Job: an insulating plate for each end of a transformer coil, between the coil's copper leads and the earthed yoke. Quantity: 7,200 a year.

Positions are from the middle of the core limb, seen along it. The coil's end measures 81 × 111 mm with 24.5 mm corners, and all of it must be covered except round its air duct. The coil sits on a tube of 36 × 58 mm with 2 mm corners. Coils stand 84 mm apart, and M6 tie rods pass 42 mm to each side and 49 mm to front and rear.

At the rear a 4 mm air duct runs through the coil, centred 41 mm from the middle, with 22 mm clear between its spacers. It must stay open, and in some coils two thin wires leave by it.

A soft ring presses on the plate. Copper reaches about 170 °C; the test voltage is 2,500 V.

The plate needs to be thin, flat and safe at 170 °C under steady pressure. Silicone-bonded mica does this at 1 mm, where the test voltage puts only 2.5 kV on each millimetre. It also cuts cleanly with a steel-rule die, so the outline, the opening and the slot come out in one stroke.

The outline follows the coil's end exactly, 81 × 111 mm, and leaves 3 mm between neighbours. Its 24.5 mm corners matter: with square ones the plate would run into the tie rods. As drawn, the rods clear it by about 4 mm.

The opening is 36.2 × 58.2, a slip fit on the tube, so no lead can slip through beside it.

A slot of 14 × 7 mm over the duct lets air and the two wires through, and stays between the spacers. I cut it in every plate, so there is one part for all coils and both ends.

The model, in build123d:

```python
"""Coil cheek. It covers the end of the coil, and insulates the leads from the yoke."""

from build123d import *

LIMB = 32
STACK = 54
CHEEK_T = 1
FORMER_PLAY = 0.5
FORMER_T = 1.5
BUILDS = (10, 4, 8, 0.5)  # the three windings, whose layers take 9.6, 3.6 and 7.6 with enamel and aramid paper, and the wrap
STICK = 4
TAIL_SLOT = (14, 7)
CHEEK_EYE = [*[size + 2 * (FORMER_PLAY + FORMER_T) + 0.2 for size in (LIMB, STACK)], FORMER_PLAY + FORMER_T]
STICK_Y = STACK / 2 + FORMER_PLAY + FORMER_T + BUILDS[0] + STICK / 2
LEAD_T = 1
CUT = Mode.SUBTRACT


def coil_gaps(layer):
    """What lies under a layer of the coil: at the front one more lead for each, at the rear the duct."""
    return (layer + 1) * LEAD_T, STICK if layer else 0


def coil_eye(layer):
    """Width, length and corner radius inside a layer of the coil."""
    r = FORMER_PLAY + FORMER_T + sum(BUILDS[:layer])
    return LIMB + 2 * r, STACK + 2 * r + sum(coil_gaps(layer)), r


COIL_OUTSIDE = [size + k * BUILDS[3] for size, k in zip(coil_eye(3), (2, 2, 1))]  # width, length and corner radius

with BuildPart() as cheek:
    with BuildSketch():
        RectangleRounded(*COIL_OUTSIDE)
        RectangleRounded(*CHEEK_EYE, mode=CUT)
        with Locations((0, STICK_Y)):
            SlotOverall(*TAIL_SLOT, mode=CUT)
    extrude(amount=CHEEK_T / 2, both=True)

result = cheek.part
```
